A walking toy rolls its feet forward on these and pushes off when they lock.

- Datum: middle of the roller's axis; x along it.
- Two rubber tyres, 16 mm outside, 10.6 mm bore, 4 mm wide, with outer faces at x ±10. They go on by hand from the ends.
- Foot: blind holes, about 3.3 mm at the mouth and 3.15 mm at the floor, from x ±10.3 to ±17.6, in bosses 6 mm across. The window ends at x ±10.6, so the tyres must not wander.
- Pawl: 3.8 mm wide at x 0. It falls by its own weight onto a ratchet between radius 6 and 7.2 mm and must stop backward rolling within 5 mm of travel.
- Load: up to 55 N on one roller when the toy is pressed down.
- Floor dust; 400,000 a year.

Acetal slides well in plain plastic holes, so axle, hub and ratchet are one moulding. Twelve teeth, 4 mm wide, give 30 degrees each. On a tyre of about 8.1 mm radius that is 4.2 mm of travel, inside the 5 mm allowed.

The tyre seats are 11 mm across, which stretches the rubber by 4 % and grips it. A small shoulder at x ±6 stops each tyre.

The axle ends are about 3 mm thick and run 4 mm into the foot. With 28 N on each, the pressure is 28/(3 x 4) = 2.3 MPa.

A solid hub would sink as it cools, so both ends are cored. Three spokes in each core reach out to x ±10 and run against the foot's bosses after 0.3 mm. They keep the tyres off the window's edge.

The model, in CadQuery:

```python
"""Foot roller. Its axis, the brief's x, is z here; the origin is the same."""

import math
import cadquery as cq

RIB = 1.2
DRAFT = 1.0  # degrees, on the hub's cores
FINE_DRAFT = 0.7  # degrees, on the ratchet, the spokes and the axle
LEAD_IN = 0.3
TYRE_W = 4
FOOT_HUB_D = 11
ROLLER_X = 10
AXLE_D = 3
ROLLER_SPOKES = 3  # their ends bear on the foot's bosses, and keep the tyres off the sole
RATCHET_TEETH = 12
RATCHET_ROOT = 6
RATCHET_TIP = 7.2
RATCHET_W = 4


def slope(degrees):
    return math.tan(math.radians(degrees))


def turn(point, degrees):
    c, s = math.cos(math.radians(degrees)), math.sin(math.radians(degrees))
    return point[0] * c - point[1] * s, point[0] * s + point[1] * c


def inset(points, distance):
    """The corners of a counterclockwise polygon, its sides moved inward by distance."""
    corners = [cq.Vector(*p) for p in points]
    moved = []
    for k, corner in enumerate(corners):
        come = (corner - corners[k - 1]).normalized()
        go = (corners[(k + 1) % len(corners)] - corner).normalized()
        shift = distance / (1 + come.dot(go))
        moved.append((corner.x - (come.y + go.y) * shift, corner.y + (come.x + go.x) * shift))
    return moved


def turned(profile):
    """A profile of (radius, height) corners revolved about z."""
    return cq.Workplane("XZ").polyline(profile).close().revolve(360, (0, 0), (0, 1))


def peg(d, length, draft=FINE_DRAFT):
    """A drafted pin of diameter d at its root, with a lead-in at its tip."""
    r = d / 2 - length * slope(draft)
    return turned([(0, 0), (d / 2, 0), (r, length - LEAD_IN), (r - 0.7 * LEAD_IN, length), (0, length)])


def make_foot_roller():
    step = 360 / RATCHET_TEETH
    teeth = [
        turn((0, radius), step * k + lead)
        for k in range(RATCHET_TEETH)
        for radius, lead in ((RATCHET_ROOT, 0), (RATCHET_TIP, 0), (RATCHET_TIP, 2.5))
    ]
    ratchet = (
        cq.Workplane("XY", origin=(0, 0, -RATCHET_W / 2))
        .polyline(inset(teeth, RATCHET_W * slope(FINE_DRAFT)))
        .close()
        .workplane(offset=RATCHET_W)
        .polyline(teeth)
        .close()
        .loft(ruled=True)
    )

    seat, shoulder = FOOT_HUB_D / 2, ROLLER_X - TYRE_W
    hub = turned([
        (0, 0),
        (seat + 0.44, 0),
        (seat + 0.33, shoulder),
        (seat + 0.04, shoulder),
        (seat - 0.03, ROLLER_X - LEAD_IN),
        (seat - 0.25, ROLLER_X),
        (0, ROLLER_X),
    ])

    floor = 1
    depth = ROLLER_X - floor
    bore = seat - 1.2
    core = turned([(0, floor), (bore - depth * slope(DRAFT), floor), (bore, ROLLER_X), (0, ROLLER_X)])

    length = seat - 0.6
    narrowing = 2 * depth * slope(FINE_DRAFT)
    spoke = (
        cq.Workplane("XY", origin=(length / 2, 0, floor))
        .rect(length, RIB)
        .workplane(offset=depth)
        .rect(length - narrowing, RIB - narrowing)
        .loft(ruled=True)
    )
    axle = peg(AXLE_D + 0.3, ROLLER_X + 4.3)
    for k in range(ROLLER_SPOKES):
        axle = axle.union(spoke.rotate((0, 0, 0), (0, 0, 1), 360 / ROLLER_SPOKES * k))

    return (
        ratchet
        .union(hub.mirror("XY", union=True))
        .cut(core)
        .cut(core.mirror("XY"))
        .union(axle)
        .union(axle.mirror("XY"))
    )


result = make_foot_roller()
```
